Please design the connection box for a 230 V blower motor, without its lid, which will follow your rim.

It stands on a round flat, 113 across, on the blower's casing. From the middle of that flat:
- the motor's lead comes out through a 16 hole
- four screw heads, 8 across and 3.1 high, sit on a 29 radius, 90 degrees apart
- two free M4 threads lie on the same radius, opposite each other and midway between heads.

Inside go a capacitor of 48 by 20 by 34 and a terminal strip of 30 by 12 by 14, each on one screw. The supply cable enters through an M16 gland, whose lock nut is 19 across flats.

Rain and dust must stay out, to IP54, in any attitude, and the box must not feed a fire. 2,000 a year.

PA6-GF30 in a V0 grade insulates, resists fire and takes self-tapping screws. Moulding it brings posts, bosses and feet at no extra work. The box is 83 square with 2.5 walls and 1.5 degrees of draft, and its corners stay on the round flat.

The rim is stepped. On the gland's side the wall is 44 high, on the other only 19. The gland's nut measures 22 over its corners and would not fit the low wall. Its hole, 16.5, is drilled 22 above the underside.

The floor has openings for the lead and the four screw heads, so the box sits close to the casing. Two feet, 1.4 high, stand round the M4 screws. They stop the screws, while a foam gasket around them is squeezed to the same 1.4. Two posts carry capacitor and strip, and two bosses at the rim take the lid's screws.

The model, in build123d:

```python
"""Fan box. Its underside is at z = -36, and the flat on the blower's casing, under the feet, at z = -37.4."""

from math import radians, tan
from build123d import *

CLEAR = {3: 3.4, 4: 4.5, 5: 5.5, 6: 6.6, 8: 9}
DRAFT = 1.5
FAN_SCREW_R, FAN_LEAD_D = 29, 16
FANBOX = 83
FANBOX_R = 9
FANBOX_H = 36
FANBOX_LID_H = 18
FANBOX_WALL = 2.5
FANBOX_SEAM = ((-28, -17), (22, 8))
FANBOX_LIP = 2
FANBOX_SCREW_X, FANBOX_GLAND, GLAND_HOLE, FANBOX_POST, FANBOX_POST_H = 35.5, (17, 22), 16.5, 14, 10
FANBOX_BOSS_R = 4.3
FANBOX_FOOT_R = 4
FANBOX_GAP = 1.4
DOWN = (Align.CENTER, Align.CENTER, Align.MAX)
UP = (Align.CENTER, Align.CENTER, Align.MIN)


def lean(height, angle=DRAFT):
    return height * tan(radians(angle))


def outline(points, plane=Plane.XY):
    """A closed outline; a third number rounds that corner."""
    with BuildSketch(plane) as sketch:
        Polygon(*[p[:2] for p in points], align=None)
        for p in points:
            if len(p) > 2:
                fillet(sketch.vertices().sort_by_distance((p[0], p[1], 0))[0], p[2])
    return sketch.sketch


def drafted(sketch, height, angle=DRAFT):
    """A sketch drawn up or down by height, narrowing by the angle."""
    with BuildPart() as prism:
        extrude(sketch, abs(height), dir=(0, 0, 1), taper=angle)
        if height < 0:
            mirror(about=Plane.XY.offset(sketch.face().center().Z), mode=Mode.REPLACE)
    return prism.part


def rounded(size, radius, z=0, at=(0, 0)):
    with BuildSketch(Plane.XY.offset(z)) as sketch:
        with Locations(at):
            RectangleRounded(*size, radius)
    return sketch.sketch


def fan_box_side(way, past=0):
    """All on the lid's side (1) or the box's side (-1) of their stepped seam, from a little past it."""
    (low_x, low), (high_x, high) = FANBOX_SEAM
    seam = [(x, z + way * past) for x, z in ((-FANBOX, low), (low_x, low), (high_x, high), (FANBOX, high))]
    with BuildPart() as side:
        extrude(outline(seam + [(FANBOX, way * FANBOX), (-FANBOX, way * FANBOX)], Plane.XZ), FANBOX, both=True)
    return side.part


def fan_box_body(way, inset=0):
    """Lid (1) or box (-1) as a solid that runs past the seam, or with an inset the room in it."""
    start, end = (FANBOX_SEAM[0][1] - 1, FANBOX_LID_H - inset) if way > 0 else (FANBOX_SEAM[1][1] + 1, inset - FANBOX_H)
    with BuildPart() as body:
        add(drafted(rounded((FANBOX - 2 * inset,) * 2, FANBOX_R - inset, start), end - start))
        fillet(body.faces().sort_by(Axis.Z)[-1 if way > 0 else 0].edges(), 3.5 - inset)
    return body.part


def fan_box_shell(way):
    """The outside of lid or box, with the lip along the seam."""
    with BuildPart() as shell:
        extrude(rounded((FANBOX + 2,) * 2, FANBOX_R + 1), FANBOX_H, both=True)
        add(fan_box_side(way, FANBOX_LIP), mode=Mode.SUBTRACT)
        add(fan_box_body(way))
        add(fan_box_side(way), mode=Mode.INTERSECT)
    return shell.part


def fan_box_screws():
    """The lid's two screws, on the seam."""
    return [(way * FANBOX_SCREW_X, 0, z) for way, (_, z) in zip((-1, 1), FANBOX_SEAM)]


def fan_box_gland():
    """Where the gland bears on the wall; z points out."""
    z = FANBOX_GLAND[1] - FANBOX_H
    return Pos(FANBOX / 2 - lean(FANBOX_SEAM[1][1] + 1 - z), FANBOX_GLAND[0], z) * Rot(Y=90 + DRAFT)


def fan_box_holes(screw_radius, z=0):
    """Ways for the motor's lead, the heads of its screws and the box's own screws."""
    with BuildSketch(Plane.XY.offset(z)) as holes:
        Circle(FAN_LEAD_D / 2)
        with PolarLocations(FAN_SCREW_R, 4, 45):
            Circle(4.5)
        with PolarLocations(FAN_SCREW_R, 2, 90):
            Circle(screw_radius)
    return holes.sketch


def fan_box_moulding():
    floor = FANBOX_WALL - FANBOX_H
    with BuildPart() as box:
        add(fan_box_shell(-1))
        add(fan_box_body(-1, FANBOX_WALL), mode=Mode.SUBTRACT)
        for x, y, z in fan_box_screws():
            with Locations((x, y, z)):
                Cone(FANBOX_BOSS_R + 0.4, FANBOX_BOSS_R, z + FANBOX_H - 2, align=DOWN)
                Cone(1.1, 1.2, 12, align=DOWN, mode=Mode.SUBTRACT)
            with Locations((x, y, -FANBOX_H)):  # cored out from below
                Cone(2.4, 1.8, z + FANBOX_H - 14, align=UP, mode=Mode.SUBTRACT)
        with Locations(*[(0, way * FANBOX_POST, floor) for way in (1, -1)]):
            Cone(3.2, 3, FANBOX_POST_H - FANBOX_WALL, align=UP)
        with Locations(*[(0, way * FANBOX_POST, FANBOX_POST_H - FANBOX_H) for way in (1, -1)]):
            Cone(1.1, 1.2, 8.5, align=DOWN, mode=Mode.SUBTRACT)
        with Locations(*[(0, way * FAN_SCREW_R, -FANBOX_H) for way in (1, -1)]):  # feet that the screws clamp, through the gasket
            Cylinder(FANBOX_FOOT_R, FANBOX_GAP, align=DOWN)
        extrude(fan_box_holes(CLEAR[4] / 2, floor), -FANBOX_WALL - FANBOX_GAP, mode=Mode.SUBTRACT)
    return box.part


with BuildPart() as box:
    add(fan_box_moulding())
    with Locations(fan_box_gland()):
        Cylinder(GLAND_HOLE / 2, 2 * FANBOX_WALL + 1, mode=Mode.SUBTRACT)

result = box.part
```
